Between a patrol robot's steering knuckle and its wheel bearing, a spacer on the 20 mm axle sets their distance and gives the hub's seal something to run on. Measured from the knuckle's face, which is a flat only 22.7 mm wide but taller than 60, the bearing's inner ring begins at 17 mm. The turning drum's end face lies at 12.5 mm and extends to 80 mm diameter. In the drum sits a lip seal for a 25 mm shaft, from 12.5 to 16.5 mm. The axle's nut clamps the spacer with 15 kN. Wheel spray and grit reach the gap in front of the seal. Each robot has four such places, so 200 are wanted a year.

The seal's lip needs a hard, smooth 25 mm sleeve, and the clamp needs a stiff spacer. Turned 6061-T6 with 25 µm of hard anodising, polished on the sleeve to Ra 0.4 µm, gives both without rust; ordinary anodising is too soft for a lip that grit can reach. Sleeve and bore are cut in one chucking, so the lip runs true.

The length is 17 mm, from knuckle to bearing. The bore is 20.1 mm, a slip fit on the axle. At the bearing's end, chamfers leave a ring from 20.7 to 24 mm across, about 116 mm²; 15 kN loads it with 130 MPa, the highest stress in the part.

Next to the knuckle the collar widens to 50 mm. That disc stands 1 mm off the drum's face and overlaps it well outside the 32 mm seal, so spray has to find a narrow gap before it meets the lip. Its knuckle side is bevelled to 42 mm, which still bears on the flat above and below the axle.

The part in build123d (millimetres):

```python
"""Axle collar. z = 0 is the tyre's middle plane: the knuckle's face lies at z = -66.5, and the bearing begins at z = -49.5."""

from build123d import *

SLIP = 0.05
LEAD_IN, BORE_LEAD = 0.5, 0.3
P = 45
H = P / 2
FRAME_W = 380
SIDE = FRAME_W / 2
RAIL_X = SIDE - H
KINGPIN_X = RAIL_X
TRACK = 508
KNUCKLE_T = 40
KNUCKLE_FACE = KINGPIN_X + KNUCKLE_T / 2 - TRACK / 2
HUB_IN = -54
INNER_BEARING_Z = -49.5
SEAL_BORE = 25
AXLE_D = 20


def half_section(points):
    """A turned piece's outline, as (radius, z), in the plane through its axis; a third number rounds that corner."""
    with BuildSketch(Plane.XZ) as section:
        with BuildLine():
            Polyline(*[p[:2] for p in points], close=True)
        make_face()
        for r, z, rounding in (p for p in points if len(p) == 3):
            fillet(section.vertices().sort_by_distance((r, z))[0], rounding)
    return section.sketch


COLLAR = [(AXLE_D / 2 + SLIP, KNUCKLE_FACE), (21, KNUCKLE_FACE), (25, KNUCKLE_FACE + 4), (25, HUB_IN - 1), (SEAL_BORE / 2, HUB_IN - 1), (SEAL_BORE / 2, INNER_BEARING_Z - LEAD_IN),
          (SEAL_BORE / 2 - LEAD_IN, INNER_BEARING_Z), (AXLE_D / 2 + SLIP + BORE_LEAD, INNER_BEARING_Z), (AXLE_D / 2 + SLIP, INNER_BEARING_Z - BORE_LEAD)]

with BuildPart() as collar:
    revolve(half_section(COLLAR), Axis.Z)

result = collar.part
```
